- Holds the air in one of two chambers of a bending rubber arm, and keeps it away from the thread that limits swelling.
- The thread winding is already embedded in the arm's skins. Its inside is a half cone, 39 mm long. From the arm's centre line the radius is 6.8 mm at the thick end (z 0) and 3.8 mm at the thin end (z 39). The flat lies 0.45 mm from the middle plane; the corners are 2.5 to 1.2 mm.
- Both ends are open now and get bonded plugs later.
- Air: up to 0.45 bar, pulsing every two seconds through a narrow line, so the less air a stroke takes the better.
- It must stretch with the arm through 90° of curl.
- 80 a year, one design for left and right.

A separate tube pushed into the winding would wrinkle and leave gaps, so the liner is cast in place. The core that carried the thread is drawn out of the thick end, a thinner one is laid in the same seats, and soft silicone is injected between. It soaks into the thread and cures there.

The rubber is Shore 00-30, so that it adds little stiffness. On the flat side the wall is 0.5 mm. On the round side it is 1.8 mm at the thick end and 0.5 mm at the thin end, which leaves an air space of radius 5 to 3.3 mm. The thick wall costs little force: rubber this soft passes the pressure on to the thread, while the smaller space takes less air at each stroke.

The corners of the air space are rounded, 1.2 to 0.7 mm, to spread the stretch. The taper lets the core out. The half cone is symmetrical, so turned half round the arm's axis it serves the other side.

The model, in build123d:

```python
"""Liner. Soft silicone, Shore 00-30, cast in place inside its winding: it holds the air and keeps it off the thread."""

from build123d import *

ROOT_L, ROOT_BASE_D, ROOT_TIP_D = 40, 15, 9
CHAMBER_BASE_D = 10
CHAMBER_TIP_D = 6.6
SKIN_T = 0.5  # thin, so that the thread encloses much area and the stiff side bends easily
WEB_T = 0.5
LINER_WALL = 0.5  # on the flat side; the round side fills out to the thread
CORE_CORNERS, AIR_CORNERS = (2.5, 1.2), (1.2, 0.7)  # radii under the thread and inside the liner, at base and tip
THREAD_D = 0.2
CHAMBER_WALL = LINER_WALL + THREAD_D
AIR, UNDER_THREAD, OVER_THREAD = 0, LINER_WALL, CHAMBER_WALL  # the faces of a chamber's wall, by their distance from the air on the flat side
CAP_T = 1
SKIN_L = ROOT_L - CAP_T
ROOT_ENDS = (0, SKIN_L)


def on_root(s):
    return Pos(0, 0, s)


def tapered(base_d, tip_d, s, length=SKIN_L):
    """The radius of a cone at s."""
    return (base_d + (tip_d - base_d) * s / length) / 2


def chamber_radius(s, face):
    if face == AIR:
        return tapered(CHAMBER_BASE_D, CHAMBER_TIP_D, s)
    return tapered(ROOT_BASE_D, ROOT_TIP_D, s) - SKIN_T - (OVER_THREAD - face)


def chamber_corner(s, face):
    base, tip = AIR_CORNERS if face == AIR else (radius + face - UNDER_THREAD for radius in CORE_CORNERS)
    return tapered(2 * base, 2 * tip, s)


def chamber_section(s, face, less=0):
    """The D shape inside one face of the left chamber's wall, at s along the root; less is taken off all round."""
    radius = chamber_radius(s, face) - less
    with BuildSketch() as section:
        Circle(radius)
        with Locations((0, WEB_T / 2 + CHAMBER_WALL - face + less + radius)):
            Rectangle(4 * radius, 2 * radius, mode=Mode.INTERSECT)
        fillet([v for v in section.vertices() if abs(v.X) > radius / 2], chamber_corner(s, face) - less)
    return on_root(s) * section.sketch


def chamber(face):
    """The half cone inside one face of the left chamber's wall."""
    sections = [chamber_section(s, face) for s in ROOT_ENDS]
    with BuildPart() as part:
        loft(sections)
    return part.part


inner = AIR
outer = UNDER_THREAD

outside, inside = chamber(outer), chamber(inner)
with BuildPart() as part:
    add(outside)
    add(inside, mode=Mode.SUBTRACT)

result = part.part
```
